On a mixer granulator's hood, the operator's side stands 790 mm in front of the bowl's axis, from 240 mm above the floor to 1835, then slopes back at 43° to the deck at 2015, whose sheet begins 545 mm in front of the axis. With x from the axis toward the motor, it spans -685 to 1605, but below 1310 mm only from -542, where an end panel has five M8 screws at x -507, 230 mm apart from 340 up; two access panels, 790 x 700 mm with twelve M6 screws each, centre on x 53 and 1013, 605 up, a control plate with eight M6 screws covers the slope from x 417 to 1062, and two 50 mm gauges sit at x 1229 and 1431, 164 mm up the slope. Two M6 screws at x -593, 25 and 79 mm up the slope, hold a bracket; four M10 screws, 574 mm in front of the axis at x -622, -570, 247 and 369, hold a stiffening rib under the deck. It is washed, must hold no powder, carries 210 kg of hood, and 12 are needed yearly.

Seams and ledges hold powder, so wall, slope and the front strip of the deck are one 3 mm sheet of 304, laser-cut and bent twice. The sheet runs on 52 mm past the upper bend. Its weld to the deck therefore lies on a flat face, where it can be ground flush and brushed.

The two access openings are 714 x 624 mm, so each panel laps the sheet by 38 mm all round. Another opening, 606 x 235 mm, makes room for the instruments behind the control plate. Its lower edge lies 11 mm from the lower bend, and the control plate's eight screw holes, 9 mm wide and centred 14 mm from the bends, reach to 9.5 mm from them. A die for 3 mm sheet is about 24 mm wide and would not support the sheet within 12 mm of a bend, so that edge is cut and those holes are drilled only after bending.

An M6 thread cut in 3 mm of sheet would have only three turns. Blind rivet nuts take the screws of panels, control plate and bracket instead, in 9 mm holes that are countersunk so that the covers lie flat.

The rib's screws pass through 11 mm holes, the end panel's through 9 mm holes. Above the latter, at 1310 mm, the sheet steps out to x -685, with a 20 mm radius in the corner.

The model, in CadQuery:

```python
"""Front skin."""

import cadquery as cq
from math import cos, radians, sin, tan

CLEAR = {4: 4.5, 5: 5.5, 6: 6.6, 8: 9, 10: 11, 12: 13.5, 16: 17.5, 20: 22}  # clearance holes
RIVET_NUT = {5: 7, 6: 9, 8: 11, 10: 13}
RIVET_HEAD = 1.5
SKIN, SKIN_BEND, STEP_R = 3, 5, 20
X_NOSE, X_END, X_FAR, HALF = -685, -542, 1605, 790
Z_SKIRT, Z_NOSE, Z_KNEE, Z_DECK = 240, 1310, 1835, 2015
SLOPE = 43
Y_CREST = -HALF + (Z_DECK - Z_KNEE) / tan(radians(SLOPE))
Y_SEAM = -545
PANEL_W = 790
PANEL_H = 700
PANEL_Z = 605
PANEL_X = (53, 1013)
PANEL_LAP, PANEL_EDGE, PANEL_PITCH = 38, (15, 20), (297, 246)
EDGE_SCREW_X, EDGE_SCREW_Z = -507, [340 + 230 * k for k in range(5)]
CREST_SCREW_X = (-622, -570, 247, 369)
CREST_SCREW_Y = -574
DESK_LIP = 23
DESK_SCREW_X = [428 + 208 * k for k in range(4)]
DESK_OPENING = ((438, 1044), (11, 246))
GAUGES_AT = [(1229, 164), (1431, 164)]
GAUGE_D = 50
BRACKET_AT = (-613, 11)
BRACKET_SCREWS = [(20, 14), (20, 68)]

FRONT = cq.Workplane("XZ", origin=(0, -HALF, 0))
DECK = cq.Workplane("XY", origin=(0, 0, Z_DECK))
DESK = cq.Workplane(
    cq.Plane(
        origin=(0, -HALF, Z_KNEE),
        xDir=(1, 0, 0),
        normal=(0, -sin(radians(SLOPE)), cos(radians(SLOPE))),
    )
)

PANEL_HOLES = [
    (k * PANEL_PITCH[0], s * (PANEL_H / 2 - PANEL_EDGE[1])) for s in (-1, 1) for k in (-1, 0, 1)
] + [
    (s * (PANEL_W / 2 - PANEL_EDGE[0]), k * PANEL_PITCH[1]) for s in (-1, 1) for k in (-1, 0, 1)
]
EDGE_HOLES = [(EDGE_SCREW_X, z) for z in EDGE_SCREW_Z]
CREST_HOLES = [(x, CREST_SCREW_Y) for x in CREST_SCREW_X]
BRACKET_HOLES = [(BRACKET_AT[0] + x, BRACKET_AT[1] + y) for x, y in BRACKET_SCREWS]


def rivet_nut_holes(body, plane, places, d):
    return (
        body.copyWorkplane(plane)
        .pushPoints(places)
        .cskHole(RIVET_NUT[d], RIVET_NUT[d] + 2 * RIVET_HEAD, 90)
    )


def fillet_bends(body, corners, r):
    """Round the long edges that run through these (y, z) corners."""
    x = (X_NOSE + X_FAR) / 2
    edges = [body.edges(cq.selectors.NearestToPointSelector((x, y, z))).val() for y, z in corners]
    return body.newObject(edges).fillet(r)


# The bent sheet
outer = [(-HALF, Z_KNEE), (Y_CREST, Z_DECK)]
inner = [
    (-HALF + SKIN, Z_KNEE - SKIN * tan(radians((90 - SLOPE) / 2))),
    (Y_CREST + SKIN * tan(radians(SLOPE / 2)), Z_DECK - SKIN),
]
skin = (
    cq.Workplane("YZ", origin=(X_NOSE, 0, 0))
    .polyline(
        [(-HALF, Z_SKIRT), *outer, (Y_SEAM, Z_DECK)]
        + [(Y_SEAM, Z_DECK - SKIN), *inner[::-1], (-HALF + SKIN, Z_SKIRT)]
    )
    .close()
    .extrude(X_FAR - X_NOSE)
)
skin = fillet_bends(skin, inner, SKIN_BEND)
skin = fillet_bends(skin, outer, SKIN_BEND + SKIN)

# The step under the overhang, the access openings and the screw holes of the long wall
step = (
    cq.Workplane("XZ")
    .polyline([(X_NOSE - 10, 0), (X_END, 0), (X_END, Z_NOSE), (X_NOSE - 10, Z_NOSE)])
    .close()
    .extrude(HALF + 10, both=True)
    .edges("|Y")
    .edges(">X and >Z")
    .fillet(STEP_R)
)
skin = skin.cut(step)
for panel_x in PANEL_X:
    opening = (
        FRONT.center(panel_x, PANEL_Z)
        .rect(PANEL_W - 2 * PANEL_LAP, PANEL_H - 2 * PANEL_LAP)
        .extrude(-SKIN)
        .edges("|Y")
        .fillet(30)
    )
    skin = skin.cut(opening)
    skin = rivet_nut_holes(skin, FRONT, [(panel_x + x, PANEL_Z + z) for x, z in PANEL_HOLES], 6)
skin = skin.copyWorkplane(FRONT).pushPoints(EDGE_HOLES).hole(CLEAR[8])

# The desk opening, its screws and the bracket's
(x0, x1), (u0, u1) = DESK_OPENING
desk_opening = (
    DESK.center((x0 + x1) / 2, (u0 + u1) / 2)
    .rect(x1 - x0, u1 - u0)
    .extrude(-SKIN)
    .edges(cq.selectors.ParallelDirSelector(DESK.plane.zDir))
    .fillet(4)
)
skin = skin.cut(desk_opening)
skin = rivet_nut_holes(skin, FRONT, [(x, Z_KNEE - DESK_LIP + 9) for x in DESK_SCREW_X], 6)
skin = rivet_nut_holes(skin, DECK, [(x, Y_CREST + DESK_LIP - 9) for x in DESK_SCREW_X], 6)
skin = rivet_nut_holes(skin, DESK, BRACKET_HOLES, 6)

# Gauges and crest screws
skin = skin.copyWorkplane(DESK).pushPoints(GAUGES_AT).hole(GAUGE_D + 0.5)
skin = skin.copyWorkplane(DECK).pushPoints(CREST_HOLES).hole(CLEAR[10])

result = skin
```
